This bracket floats on four rubber dampers in an aircraft's nose and carries the roll motor of the camera's gimbal. Use x from the centreline, y rearward (nose negative), z from the ground.

Dampers: at x ±16.5, y -89 and x ±10, y -74. Their necks are 3.4 mm across and grip 1.2 mm of thickness from z 43 up.

Roll motor: 16 mm across, axis at x 0, z 23, pointing forward. Its rear face lies at y -62.8 and takes two M1.6 screws from behind, at x ±5.3. Two 1.2 mm leads come out of the middle of that face. They are fitted and tested before the motor is mounted, so they can't be threaded through a hole.

Four fixed bosses, 4 mm across, pass the bracket at x ±18, y -80.5 and -71.5. The nose's floor lies at z 42.2 from y -84 forward, open only below the front dampers, and carries two ribs at x ±8 that reach back to y -92. Leave at least 1 mm for swinging.

The motor and camera weigh some 40 g; peak roll torque is 8 mN·m. Plan for 60,000 a year.

The motor's face stands upright, 20 mm below the dampers, so the bracket is an L: a level plate with a wall hanging from its rear. PC-ABS is stiff enough for 40 g and moulds accurately.

The plate is 1.2 mm thick to suit the dampers' necks. It is 40.6 mm wide at the front dampers and narrows to 27.6 mm behind them, which leaves about 1.4 mm to the fixed bosses. With a flat underside its front would hang only 0.8 mm above the nose's floor, 0.2 mm short of the room it needs to swing. From y -83 forward the underside therefore lies 0.2 mm higher, at z 43.2, which leaves 1 mm above the floor and a plate 1 mm thick. Only a ring 4.6 mm across round each front damper's neck keeps the full 1.2 mm. It hangs over the floor's 6 mm opening and stays just over 1 mm from the opening's edge.

The wall is 19.2 mm wide and reaches down to z 13.4, just past the motor. A flat seat 16.2 mm across locates the motor, with two 1.8 mm screw holes and about 1.2 mm of wall behind it. A slot 4.6 mm wide runs from the centre out through the lower edge, so the finished leads are simply laid in.

Two triangular ribs brace the corner and end at z 32, above the motor. A slide forms the seat, its holes and the slot.

The model, in CadQuery:

```python
"""Gimbal mount. ."""

import math
import cadquery as cq

WALL = 1.2
PITCH_Y, GIMBAL_Z = -93, 23
YOKE_BACK = 22.6
ROLL_L, ROLL_D, ROLL_PCD = 7.6, 16, 10.6
ROLL_BASE_Y = PITCH_Y + YOKE_BACK + ROLL_L
MOUNT_Z = 43
DAMPERS = [(s * x, y) for x, y in ((16.5, -89), (10, -74)) for s in (1, -1)]  # round the gimbal's centre of mass
DAMPER_NECK = 3.4


def slope(degrees):
    return math.tan(math.radians(degrees))


def drafted_pad(x, y, w, h, z0, z1, draft):
    """A rectangular block, w by h at z0, drawn in by the draft on its way to z1."""
    inset = abs(z1 - z0) * slope(draft)
    return (
        cq.Workplane("XY", origin=(x, y, z0))
        .rect(w, h)
        .workplane(offset=z1 - z0)
        .rect(w - 2 * inset, h - 2 * inset)
        .loft(ruled=True)
    )


def damper_ears(notch):
    """The plate's front corners, round the front dampers; the edge between the two sides lies at y = notch."""
    (x, y), r = DAMPERS[0], 3.8
    return [(x - r, notch, 1), (x - r, y - r, r - 0.3), (x + r, y - r, r - 0.3)]


low, back, ears = GIMBAL_Z - ROLL_D / 2 - 1.6, ROLL_BASE_Y + WALL, damper_ears(-88)

# plate: corners (x, y, radius)
half = [*ears, (ears[-1][0], -84.5, 2), (13.8, -83, 1), (13.8, back + 0.3, 2)]
corners = half + [(-x, y, r) for x, y, r in reversed(half)]
mount = (
    cq.Workplane("XY", origin=(0, 0, MOUNT_Z))
    .polyline([(x, y) for x, y, r in corners])
    .close()
    .extrude(WALL)
)
for x, y, r in corners:
    mount = mount.edges(cq.selectors.NearestToPointSelector((x, y, MOUNT_Z + WALL / 2))).fillet(r)

# room to swing above the nose's floor
mount = mount.cut(cq.Workplane("XY", origin=(0, -88.5, MOUNT_Z - 1)).rect(42, 11).extrude(1.2))

# full thickness for the front dampers' necks
mount = mount.union(
    cq.Workplane("XY", origin=(0, 0, MOUNT_Z)).pushPoints(DAMPERS[:2]).circle(4.6 / 2).extrude(0.6)
)

# wall behind the roll motor, rounded at its lower corners
wall_outline = (
    cq.Workplane("XZ", origin=(0, -50, (low + 60) / 2))
    .rect(19.4, 60 - low)
    .extrude(30)
    .edges("|Y")
    .fillet(7)
)
wall = drafted_pad(0, ROLL_BASE_Y + 0.4, 19.2, WALL + 0.8, MOUNT_Z + 0.5, low - 1, 0.55)
mount = mount.union(wall.intersect(wall_outline))

# ribs between wall and plate
for x in (-4.5, 4.5):
    rib = (
        cq.Workplane("YZ", origin=(x - 1, 0, 0))
        .polyline([(ROLL_BASE_Y, 32), (ROLL_BASE_Y, MOUNT_Z + 0.5), (ROLL_BASE_Y - 9, MOUNT_Z + 0.5)])
        .close()
        .extrude(2)
    )
    mount = mount.union(rib.intersect(drafted_pad(x, -68, 1.3, 20, MOUNT_Z + 1, 30, 0.6)))

# damper holes
mount = mount.cut(
    cq.Workplane("XY", origin=(0, 0, MOUNT_Z - 1)).pushPoints(DAMPERS).circle(DAMPER_NECK / 2).extrude(3)
)

# the roll motor's flat seat, its holes and the open slot into which its leads are laid
seat = cq.Workplane("XZ", origin=(0, ROLL_BASE_Y, GIMBAL_Z)).circle((ROLL_D + 0.2) / 2).extrude(40)
slot = (
    cq.Workplane("XZ", origin=(0, ROLL_BASE_Y + 2.2, (10 + GIMBAL_Z + 2.3) / 2))
    .rect(4.6, GIMBAL_Z + 2.3 - 10)
    .extrude(3.2)
    .edges("|Y")
    .fillet(2.2)
)
roll_screws = (
    cq.Workplane("XZ", origin=(0, ROLL_BASE_Y + 1.4, GIMBAL_Z))
    .pushPoints([(ROLL_PCD / 2, 0), (-ROLL_PCD / 2, 0)])
    .circle(1.8 / 2)
    .extrude(2.4)
)
mount = mount.cut(seat).cut(slot).cut(roll_screws)

result = mount
```
